Between a gearmotor and a wheel's shaft, both turning at 45 rpm with up to 6 N·m, a loose middle piece must pass the torque while the shafts stand up to 1.5 mm out of line. Each steel half is 36 mm across and has a bar-shaped lug 7.9 mm wide and 5 mm high across its face, parted by the shaft bore; the two lugs stand at right angles. The halves' faces are 14 mm apart, and 1 mm of end float must be free. The motor's 10 mm shaft stands 3 mm out of its half. There is no lubrication, and the one robot needs two.

It slides on steel at every turn without grease, so I make it from acetal, turned from rod, with a slot milled across each face.

The disc is 36 mm across, like the halves, and 12 mm thick. That leaves 1 mm to each steel face. The slots are 5 mm deep and the lugs enter them by 4 mm, so there is also 1 mm at the bottom for end float. The slots cross at right angles in an 8 mm square, 11.3 mm over its corners, which falls inside the 14 mm bore. So no thin web is left between them, and the disc is 7 mm thick under each slot.

A slot width of 8 mm gives 0.1 mm of play on the lug. Contact runs from the 14 mm bore to the rim, 11 mm on each side of the axis. At 6 N·m each side bears 6 / (2 x 0.0125) = 240 N on 44 mm², or 5.5 MPa, which is low for acetal.

The 14 mm bore clears the end of the motor's shaft by 2 mm, more than the 1.5 mm offset.

CAD program (build123d, mm):

```python
"""Coupling slider."""

from build123d import *

LOW, HIGH = (Align.CENTER, Align.CENTER, Align.MIN), (Align.CENTER, Align.CENTER, Align.MAX)
COUPLING_FLANGE = 36
SLIDER_T = 12
SLIDER_HOLE = 14
SLOT_W = 8
DOG_H = 5


def tube_section(d, bore):
    with BuildSketch() as section:
        Circle(d / 2)
        Circle(bore / 2, mode=Mode.SUBTRACT)
    return section.sketch


with BuildPart() as slider:
    extrude(tube_section(COUPLING_FLANGE, SLIDER_HOLE), SLIDER_T)
    Box(2 * COUPLING_FLANGE, SLOT_W, DOG_H, align=LOW, mode=Mode.SUBTRACT)
    with Locations((0, 0, SLIDER_T)):
        Box(SLOT_W, 2 * COUPLING_FLANGE, DOG_H, align=HIGH, mode=Mode.SUBTRACT)

result = slider.part
```
